- A road wheel in a tracked robot consists of two discs; this is the one nearer the frame.
- The axle's centre is 29.4 mm above the floor and the track under the wheel is 4.9 mm thick.
- Bearing: flanged, 6 x 10 x 3 mm, flange 11.2 x 0.6 on the side toward the frame. Its outer ring must not creep.
- Three M3 standoffs on an 18 mm circle lead to the other disc; screw heads are 5.5 mm across.
- Guide horns on the track reach 5.5 mm inward from the rim and rub on the face toward the other disc.
- A jammed track puts 38 N on this bearing; spinning on the spot adds about 4 N sideways.
- 6,000 a year. The other disc, equally many, differs only in taking an 8 mm bearing.

The axle's height less the track gives a radius of 24.5 mm, so the disc is 49 mm across. With its partner there are 12,000 blanks a year of one outline, which pays for a blanking die; only the bearing seat is finished separately.

The sheet is 2 mm 5052-H32. Three curved windows lighten it. They end at a radius of 18.5, just inside the horn tips at 19, so the horns always rub on unbroken metal.

The seat is reamed to a nominal 9.99 mm for a light press on the 10 mm ring, with retaining compound against creep. A 0.3 mm chamfer on the flange side leads the bearing in. The flange then bears on the face and takes the inward push.

Between the seat and each 3.4 mm screw hole 2.3 mm of metal remains, and the screw heads clear the flange by 0.65 mm.

CAD program (build123d, mm):

```python
"""Inner wheel disc."""

from collections import namedtuple
from math import cos, radians, sin
from build123d import *

Thread = namedtuple("Thread", "d pitch core clear")
M3 = Thread(3, 0.5, 2.5, 3.4)
DISC_T = 2
WHEEL_D = 49
WHEEL_PCD = 18
WHEEL_WINDOW = (12.5, 18.5, 64)  # inner radius, outer radius, degrees
WINDOW_ROUND = 1
SPACERS = 3
Bearing = namedtuple("Bearing", "bore d flange inner_ring")
LARGE_BEARING = Bearing(6, 10, 11.2, 7)  # MF106ZZ, in the inner disc
SEAT_PRESS = 0.01
SEAT_CHAMFER = 0.3


def polar(radius, angle):
    return radius * cos(radians(angle)), radius * sin(radians(angle))


def window_sketch(inner, outer, span):
    """A curved window, half-way between two spacers."""
    first, middle, last = (180 / SPACERS + k * span / 2 for k in (-1, 0, 1))
    with BuildSketch() as window:
        with BuildLine():
            ThreePointArc(polar(outer, first), polar(outer, middle), polar(outer, last))
            Line(polar(outer, last), polar(inner, last))
            ThreePointArc(polar(inner, last), polar(inner, middle), polar(inner, first))
            Line(polar(inner, first), polar(outer, first))
        make_face()
        fillet(window.vertices(), WINDOW_ROUND)
    return window.sketch


def seat_d(bearing):
    return bearing.d - SEAT_PRESS


bearing = LARGE_BEARING

window = window_sketch(*WHEEL_WINDOW)
with BuildPart() as disc:
    with BuildSketch():
        Circle(WHEEL_D / 2)
        with PolarLocations(0, SPACERS):
            add(window, mode=Mode.SUBTRACT)
        with PolarLocations(WHEEL_PCD / 2, SPACERS):
            Circle(M3.clear / 2, mode=Mode.SUBTRACT)
    extrude(amount=DISC_T)
    with Locations((0, 0, DISC_T)):
        CounterSinkHole(seat_d(bearing) / 2, seat_d(bearing) / 2 + SEAT_CHAMFER, counter_sink_angle=90)

result = disc.part
```
